Pushed and pulled by two fingers, this pin locks and frees a panel fastener; 8,000 are made a year for indoor use. It slides in a plain bore that narrows from 4.34 mm at its mouth to 4.1 at its inner end, in a neck 8 mm across that stands 9 mm in front of the panel. Two spring legs there end in lips 2.1 apart, lying 5.8 to 6.4 behind the panel's front. Home, the pin must hold each lip 0.85 further out; pulled, it must let them close and yet not fall out. Each position should be felt, no movement may need more than 40 N, and a screw 12.3 below the axis must still take a driver.

I turn the working sequence into a profile along one stem, moulded in PA6, which slides well and bears the knocks of a knob.

Home, the lips rest on a 3.8 stem: (3.8 - 2.1) / 2 = 0.85 each. Just beyond them a bulb of 4.0 gives the click and keeps the pin from creeping out. Then comes a ramp down to a neck 2.0 thick. Pulled by 5 mm, the lips close on that neck, and a 3.4 nose behind it keeps the pin captive. At 40 N the neck sees only 13 MPa. The nose is tapered so that it enters the lips at first assembly.

The knob is 15.5 across and 3 thick, and stops on the end of the guide. It overhangs the 8 mm neck by almost 4 all round, enough for fingertips, and its rim stays 4.5 from the screw's axis.

The model, in CadQuery:

```python
"""Plunger."""

import math

import cadquery as cq

KNOB_D = 15.5
KNOB_H = 12
KNOB_DOME = 0.7
NECK_H = 9
LEG_Z = (-7, 6.4)
BORE_D = 4.1
LIP_GAP = 2.1
STEM_D, BULB_D, NOSE_D, STROKE = 3.8, 4, 3.4, 5

rim, stem, bulb, neck, nose = KNOB_D / 2, STEM_D / 2, BULB_D / 2, LIP_GAP / 2 - 0.05, NOSE_D / 2
bore, home, pulled = BORE_D / 2, LEG_Z[1], LEG_Z[1] + STROKE
dome_r = (rim**2 + KNOB_DOME**2) / (2 * KNOB_DOME)
dome_mid = (rim / 2, dome_r - math.sqrt(dome_r**2 - (rim / 2) ** 2) - KNOB_H)

# Domed knob; pushed, the lips climb the ramp and click over the bulb; pulled, they close on the neck, and the nose keeps it captive
profile = (
    cq.Workplane("XY")
    .moveTo(0, -KNOB_H)
    .threePointArc(dome_mid, (rim, KNOB_DOME - KNOB_H))
    .polyline(
        [
            (rim, -NECK_H), (bore + 0.05, -NECK_H), (bore - 0.05, 0), (stem, 1), (stem, home),
            (bulb, home + 0.3), (bulb, home + 1.5), (bulb - 0.4, pulled - 1.3),
            (neck, pulled - 0.7), (neck, pulled), (nose, pulled), (nose, pulled + 0.5),
            (neck - 0.2, pulled + 2), (0, pulled + 2),
        ],
        includeCurrent=True,
    )
    .close()
)
section = cq.Sketch().face(profile.val()).vertices(">X").fillet(0.6).reset()

result = cq.Workplane("XZ").placeSketch(section).revolve(360, (0, 0, 0), (0, 1, 0))
```
